- Joins a fire monitor's valve casting to a ball-bearing swivel. The same piece serves both ports, so 2,000 a year for 1,000 monitors.
- Datum: the casting's port face. Inwards: an 81.2 mm seal bore 4.5 mm deep, then M80x1.5 to 22 mm.
- Outwards: the swivel's 74 mm bore starts at 6 mm. Its race of 48 balls, 4.76 mm, is centred at 12.5 mm.
- At one port the swivel needs an O-ring at 19.5 mm. At the other, a hose gasket, 81 x 65 mm, seals on the end face at 24 mm.
- At the first port it also holds a PTFE valve seat, 70 mm across with a 0.4 mm barb, its back 17 mm inside the datum.
- Waterway 57 mm; 20 bar.
- Tightened to 100 Nm, and removable to change the seat once the swivel is off.

The swivel's 74 mm bore at 20 bar gives 8.6 kN of thrust, 180 N a ball. 6061, turned and hard anodised, carries that, and one turned piece with every feature suits both ports.

An 86 mm flange stops on the port face, with an O-ring in the neck behind it. The spigot is 73.5 mm, so the balls carry and the metal runs clear. The nose has a 70 mm pocket with a 71 mm undercut, where the seat's barb snaps in.

The swivel's race and seal take up the outside, so the tightening grip is in the bore: two slots, 63.5 mm across, 10.2 mm wide and 10 mm deep, take a 63 x 10 mm flat bar. Its four long edges must be rounded to 2 mm where it enters, as square ones foul the slots' 1.8 mm corners. At 100 Nm each flank carries about 1.7 kN. The slots stay inside the gasket's 65 mm bore, so they cannot leak, and leave 3.25 mm of metal under the O-ring groove. Ten 3 mm holes round the flange serve only to spin the piece in.

The model, in CadQuery:

```python
"""Adapter. At one port its spigot carries the swivel's O-ring; at the other the hose's gasket seals on its end, and the swivel spins free.
z runs outwards from the casting's port face."""

import cadquery as cq

WATERWAY = 57
PORT_D = 80
EDGE = 0.4
PLAY = 0.1
GLAND = {1.6: (1.42, 2.2), 2: (1.6, 2.7), 2.5: (2, 3.4)}  # O-ring cord: its groove's depth and width
SWIVEL_D, SWIVEL_L, SWIVEL_RACE, SWIVEL_SEAL = 74, 18, 6.5, 13.5
SWIVEL_BALL = 4.76
SPIGOT_PLAY = 0.5
RACE_ARC, RACE_PLAY = 0.12, 0.04  # a groove's radius and depth over the ball's: under thrust the balls bear on the flanks, at 40 to 50 degrees
ADAPTER_D, ADAPTER_FLANGE, ADAPTER_NOSE, ADAPTER_NECK = 86, 6, 22, 77.2
SPANNER_HOLES, SPANNER_D, SPANNER_DEPTH = 10, 3, 4  # only to spin the adapter in
SLOT_SPAN, SLOT_W, SLOT_DEPTH, SLOT_CORNER = 63.5, 10.2, 10, 1.8  # two slots in its bore take a 63 x 10 flat bar, its long edges rounded to 2, which tightens and undoes it
SEAT_D, SEAT_DEPTH, BARB, BARB_L = 70, 5, 0.4, 2


def groove(d0, d1, z, width):
    """A ring between two diameters, centred on height z, to cut away."""
    return (
        cq.Workplane("XZ")
        .moveTo((d0 + d1) / 4, z)
        .rect((d1 - d0) / 2, width)
        .revolve(360, (0, 0, 0), (0, 1, 0))
    )


def gland(bore, z, cord=2.5):
    """An O-ring's groove in a shaft that runs in this bore."""
    depth, width = GLAND[cord]
    return groove(bore - 2 * depth, bore + 1, z, width)


def race(d, z, ball):
    """A ball groove on a spigot."""
    return (
        cq.Workplane("XZ")
        .moveTo(d / 2 + RACE_ARC - RACE_PLAY, z)
        .circle(ball / 2 + RACE_ARC)
        .revolve(360, (0, 0, 0), (0, 1, 0))
    )


bore, m, r, end = WATERWAY / 2, PORT_D / 2, (SWIVEL_D - SPIGOT_PLAY) / 2, ADAPTER_FLANGE + SWIVEL_L
seat, flange = SEAT_D / 2, ADAPTER_D / 2
seat_z, flange_z = SEAT_DEPTH - ADAPTER_NOSE, ADAPTER_FLANGE - 0.3

# (r, z) corners, the square edges broken
profile = [
    (seat, EDGE - ADAPTER_NOSE), (seat + EDGE, -ADAPTER_NOSE),
    (m - 1, -ADAPTER_NOSE), (m, 1 - ADAPTER_NOSE),
    (m, 0),
    (flange - EDGE, 0), (flange, EDGE),
    (flange, flange_z - EDGE), (flange - EDGE, flange_z),
    (r, flange_z),
    (r, end - EDGE), (r - EDGE, end),
    (bore + EDGE, end), (bore, end - EDGE),
    (bore, seat_z + EDGE), (bore + EDGE, seat_z),
    (seat, seat_z),
]
adapter = cq.Workplane("XZ").polyline(profile).close().revolve(360, (0, 0, 0), (0, 1, 0))

adapter = adapter.cut(groove(ADAPTER_NECK, PORT_D + 1, -2, 4))
barb_groove = (
    cq.Workplane("XY", origin=(0, 0, seat_z - BARB_L - PLAY))
    .circle((SEAT_D + 2 * BARB + 0.2) / 2)
    .extrude(BARB_L + PLAY)
)
adapter = adapter.cut(barb_groove)
adapter = adapter.cut(race(SWIVEL_D, ADAPTER_FLANGE + SWIVEL_RACE, SWIVEL_BALL))
adapter = adapter.cut(gland(SWIVEL_D, ADAPTER_FLANGE + SWIVEL_SEAL))

spanner_hole = (
    cq.Workplane("YZ", origin=(flange - SPANNER_DEPTH, 0, ADAPTER_FLANGE / 2))
    .circle(SPANNER_D / 2)
    .extrude(SPANNER_DEPTH + 1)
)
for i in range(SPANNER_HOLES):
    adapter = adapter.cut(spanner_hole.rotate((0, 0, 0), (0, 0, 1), i * 360 / SPANNER_HOLES))

slots = (
    cq.Workplane("XY", origin=(0, 0, end - SLOT_DEPTH))
    .rect(SLOT_SPAN, SLOT_W)
    .extrude(SLOT_DEPTH)
    .edges("|Z")
    .fillet(SLOT_CORNER)
)
adapter = adapter.cut(slots)

result = adapter
```
